Cover for the back of a robot's right hand, over its actuators and wiring. Datum: the wrist roll axis on the hand's centre line, fingers toward −z, the back toward −x.

- It meets the palm's rim at x = 1. The rim's half width is 29 at z = −47, 34 at −62, 43 at −80, 49 at −115 and 48 at −148. On the thumb's side, toward −y, the rim is cut away from z = −81 to −139.
- Behind the knuckles the palm has a flat at x = 0, with holes for 2.2 mm tapping screws at y = ±22, z = −146.
- Four actuators, 12 mm wide, at y = ±11 and ±33, rise to x = −12 between z = −108 and −148. Leads rise to x = −20 between z = −84 and −106, and to −24 between −60 and −84.
- At the wrist end the force sensor, 46 mm across about x = 0, y = 0, reaches down to z = −60. The underside of the fork above it is at z = −46.
- The fingers' roots, 9.5 mm in radius, turn about x = 0, z = −165.
- A status light, a strip 2.8 mm wide, shows from (y 24, z −88) by (27, −128) to (10, −134).

It has only knocks to bear, in a dry hall. One a robot, 100 a year.

A light, curved cover with posts inside, 100 a year: printed PA12, painted, with a 2 mm wall.

It is deepest, about 29 mm, near z = −80, where the leads need the room, and falls to about 14 at the knuckles. The rim follows the palm's and stops 0.5 mm short of it. Near the posts that gap hides small errors, because the cover rests on its two posts and not on its edge. Over the thumb's opening, 58 mm long, the edge has nothing under it.

The posts are 7.4 mm thick and stand on the palm's flat. The screw heads sit deep inside them, with 3 mm of nylon underneath. Both posts are at the knuckle end, so the wrist end is free and relies on the shell's stiffness and on the grip of the two feet. It lies 98 mm from them, thirteen times a foot's width, so a slant of 0.04 mm across the feet closes the gap there or doubles it. The feet must be dressed at fitting until the gap is even.

At the knuckles the lower edge is stepped. Below z = −154 only the part more than 11 mm behind the axis goes on, so the finger roots turn with 1.5 mm to spare. A slot 3 mm wide takes the light strip.

The part in CadQuery (millimetres):

```python
"""Right hand back. It is drawn as the left hand's, with its back toward +x, and mirrored at the end."""

import math
import cadquery as cq

SEAM = 0.5
SCREW_CLEAR, SCREW_SINK = 2.4, 4.4
FAR = 600


def both(points):
    """The points and their mirror images in the second axis."""
    return [*points, *[(-p[0], *p[1:]) for p in reversed(points) if p[0]]]


def eased(points, ease, level=0):
    """A closed outline whose corners are blended over the share ease of their sides."""
    spots, edges = [cq.Vector(-v, u, level) for u, v in points], []
    for k, b in enumerate(spots):
        a, c, here, there = spots[k - 1], spots[(k + 1) % len(spots)], ease[k], ease[(k + 1) % len(spots)]
        if here:
            edges.append(cq.Edge.makeBezier([b + (a - b) * here, b, b + (c - b) * here]))
        if here + there < 0.999:
            edges.append(cq.Edge.makeLine(b + (c - b) * here, c + (b - c) * there))
    return cq.Wire.assembleEdges(edges)


def even(rows, count):
    """Rows at even steps, on curves that pass through the given ones and never overshoot them."""
    steps = [math.hypot(b[0] - a[0], max(abs(v - u) for u, v in zip(a[1:], b[1:]))) for a, b in zip(rows, rows[1:])]
    rates = [[(v - u) / h for u, v in zip(a, b)] for a, b, h in zip(rows, rows[1:], steps)]
    slopes = [rates[0], *([2 * p * q / (p + q) if p * q > 0 else 0 for p, q in zip(a, b)] for a, b in zip(rates, rates[1:])), rates[-1]]
    out = []
    for i in range(count):
        s, k = i * sum(steps) / (count - 1), 0
        while k < len(steps) - 1 and s > steps[k]:
            s, k = s - steps[k], k + 1
        t, h = s / steps[k], steps[k]
        out.append([(1 + 2 * t) * (1 - t) ** 2 * a + t * (1 - t) ** 2 * h * p + t * t * (3 - 2 * t) * b + t * t * (t - 1) * h * q
                    for a, b, p, q in zip(rows[k], rows[k + 1], slopes[k], slopes[k + 1])])
    return out


def inset(points, widths):
    """An anticlockwise polygon with each side moved in by its width."""
    ways = [(cq.Vector(*b, 0) - cq.Vector(*a, 0)).normalized() for a, b in zip(points, points[1:] + points[:1])]
    moved = []
    for k, p in enumerate(points):
        turn = ways[k - 1].cross(ways[k]).z
        moved.append(cq.Vector(*p, 0) + (ways[k] * widths[k - 1] - ways[k - 1] * widths[k]) * (1 / turn))
    return [(p.x, p.y) for p in moved]


def hull(rows, half, ease, wall=0, count=10):
    """A symmetric loft. Each row is a level and the sizes from which half() gives the corners of one side, front to back.
    With wall it is the room inside, which runs past each end."""
    rows = even(rows, count)
    ease = [f for _, f in both([(p[0], f) for p, f in zip(half(*rows[0][1:]), ease)])]
    rings = [(row[0], both(half(*row[1:]))) for row in rows]
    sections = []
    for k, (level, points) in enumerate(rings):
        if wall:
            (low, under), (high, over) = rings[max(k - 1, 0)], rings[min(k + 1, count - 1)]
            slopes = []
            for i in range(len(points)):
                j = (i + 1) % len(points)
                shift = (cq.Vector(*over[i], 0) + cq.Vector(*over[j], 0) - cq.Vector(*under[i], 0) - cq.Vector(*under[j], 0)) * 0.5
                side = (cq.Vector(*points[j], 0) - cq.Vector(*points[i], 0)).normalized()
                slopes.append(shift.cross(side).z / (high - low))
            rise = wall * slopes[0] / math.hypot(1, slopes[0])
            if k in (0, count - 1) and abs(slopes[0]) < 1.5:
                rise = -0.5 if k == 0 else 0.5
            level, points = level + rise, inset(points, [wall * math.hypot(1, s) - s * rise for s in slopes])
        sections.append(eased(points, ease, level))
    return cq.Workplane(obj=cq.Solid.makeLoft(sections))


KNUCKLE_Z = -165
HAND_LIGHT = [(24, -88), (27, -128), (10, -134)]
HAND_SEAM = -1
HAND_SCREWS = both([(22, -146)])
HAND_SHELL = [(-160, 14, 11, 46), (-148, 20, 16, 48), (-115, 27, 23, 49), (-80, 29, 26, 43), (-62, 29, 27, 34), (-47, 28, 27, 29)]


def hand_hull(wall=0):
    return hull(HAND_SHELL, lambda back, palm, half: [(0, -back - 1.5), (half - 3, 4 - back), (half + 1, 0), (half - 2, palm - 1), (0, palm + 0.5)], (0.5, 0.45, 0.5, 0.45, 0.5), wall)


def light_slot(a, b, width):
    length = math.dist(a, b) + width
    angle = math.degrees(math.atan2(b[1] - a[1], b[0] - a[0]))
    return (
        cq.Workplane("YZ")
        .center((a[0] + b[0]) / 2, (a[1] + b[1]) / 2)
        .slot2D(length, width, angle)
        .extrude(FAR)
    )


def hand_light(grow=0):
    """The status light on the back of the hand."""
    a, b, c = HAND_LIGHT
    return light_slot(a, b, 3 + grow).union(light_slot(b, c, 3 + grow))


def make_hand_back():
    screws = cq.Workplane("YZ").pushPoints(HAND_SCREWS)
    heads = cq.Workplane("YZ").workplane(offset=3).pushPoints(HAND_SCREWS)
    room = hand_hull(2).cut(screws.circle(7.4 / 2).extrude(40, both=True))
    profile = (
        cq.Workplane("XZ")
        .polyline([
            (HAND_SEAM + SEAM, -47.5),
            (HAND_SEAM + SEAM, KNUCKLE_Z + 11),
            (11, KNUCKLE_Z + 11),
            (11, KNUCKLE_Z + 5.5),
            (40, KNUCKLE_Z + 5.5),
            (40, -47.5),
        ])
        .close()
        .extrude(FAR, both=True)
    )
    return (
        hand_hull()
        .cut(room)
        .cut(cq.Workplane("YZ").pushPoints(HAND_SCREWS).circle(7.6 / 2).extrude(-40))
        .cut(cq.Workplane("YZ").pushPoints(HAND_SCREWS).circle(SCREW_CLEAR / 2).extrude(3))
        .cut(heads.circle(SCREW_SINK / 2).extrude(FAR))
        .intersect(profile)
        .cut(hand_light())
    )


result = make_hand_back().mirror("YZ")
```
